A clockwork toy runs too fast unless something makes its last wheel work. This part rocks on its own staff and is knocked to and fro by that wheel.

Datum: the staff's axis.

1. The staff has a knurled 1.8 mm seat, with 1.5 mm of length for this part.
2. The star wheel's centre is 7.0 mm away, 24° to the rear of straight down. It has eight points reaching 4.5 mm, valleys at 2.9 mm, and is 0.6 mm thick.
3. The wheel must be held to about 425 rpm at full wind. Its torque is then up to 0.73 N mm.
4. The part may rock 10° each way.
5. Above the staff there is clear room of 17 mm radius, 27° each side of plumb.
6. The toy stands upright and indoors. Make 30,000 a year.

The wheel loses speed by throwing a mass to and fro, so this part needs two noses and enough inertia. It is blanked from 1.2 mm DC01 steel, twice the star's thickness, so the noses overlap the star on both faces.

The noses stand 112.5° apart about the star, or two and a half of its 45° pitches. When one lies in a valley, a point faces the other, so each tooth pushes the part both ways. Their tips are rounded to 0.3 mm.

Most of the inertia is in a bob, 5.6 mm across at 13.5 mm radius. It weighs 0.23 g and gives 0.23 × 13.5² = 42 g mm². Its far edge is 16.3 mm from the staff, inside the 17 mm allowed. Whether this holds 425 rpm has to be tested.

The bob stands 3° off plumb to offset the noses' weight, so the centre of mass lies straight above the staff. The 1.75 mm bore presses on the 1.8 mm knurl.

CAD program (CadQuery, mm):

```python
"""Pallet. An anchor with a bob, 56 g mm2 in all, poised with its centre of mass plumb over the staff. The star wheel lies along +x and throws it to and fro, which holds the speed down."""

import math
import cadquery as cq

PALLET_SPAN = 7.0
ESCAPE_SEAT_D = 1.8
GRIP = 0.05
TIP_R = 0.3
PALLET_LINE = ((5.3, 20), (5.4, 47.25), (3.8, 56.25), (5.6, 67.25), (6.8, 53.25), (7.4, 20))  # about the star wheel: radius, angle
PALLET_T, PALLET_BOSS_D, BOB_D, BOB_L, BOB_W, BOB_WAY = 1.2, 3.8, 5.6, 13.5, 2.2, 159.0


def polar(radius, angle, centre=(0, 0)):
    return (centre[0] + radius * math.cos(math.radians(angle)), centre[1] + radius * math.sin(math.radians(angle)))


half = [(r, 180 - a) for r, a in PALLET_LINE] + [(r, 180 + a) for r, a in PALLET_LINE[::-1]]
anchor = (
    cq.Workplane("XY")
    .polyline([polar(r, a, (PALLET_SPAN, 0)) for r, a in half])
    .close()
    .extrude(PALLET_T)
    .edges("|Z")
    .fillet(TIP_R)
)
boss = cq.Workplane("XY").circle(PALLET_BOSS_D / 2).extrude(PALLET_T)
arm = (
    cq.Workplane("XY")
    .center(BOB_L / 2, 0)
    .rect(BOB_L, BOB_W)
    .extrude(PALLET_T)
    .rotate((0, 0, 0), (0, 0, 1), BOB_WAY)
)
bob = cq.Workplane("XY").center(*polar(BOB_L, BOB_WAY)).circle(BOB_D / 2).extrude(PALLET_T)
seat = cq.Workplane("XY").circle((ESCAPE_SEAT_D - GRIP) / 2).extrude(PALLET_T)

result = anchor.union(boss).union(arm).union(bob).cut(seat)
```
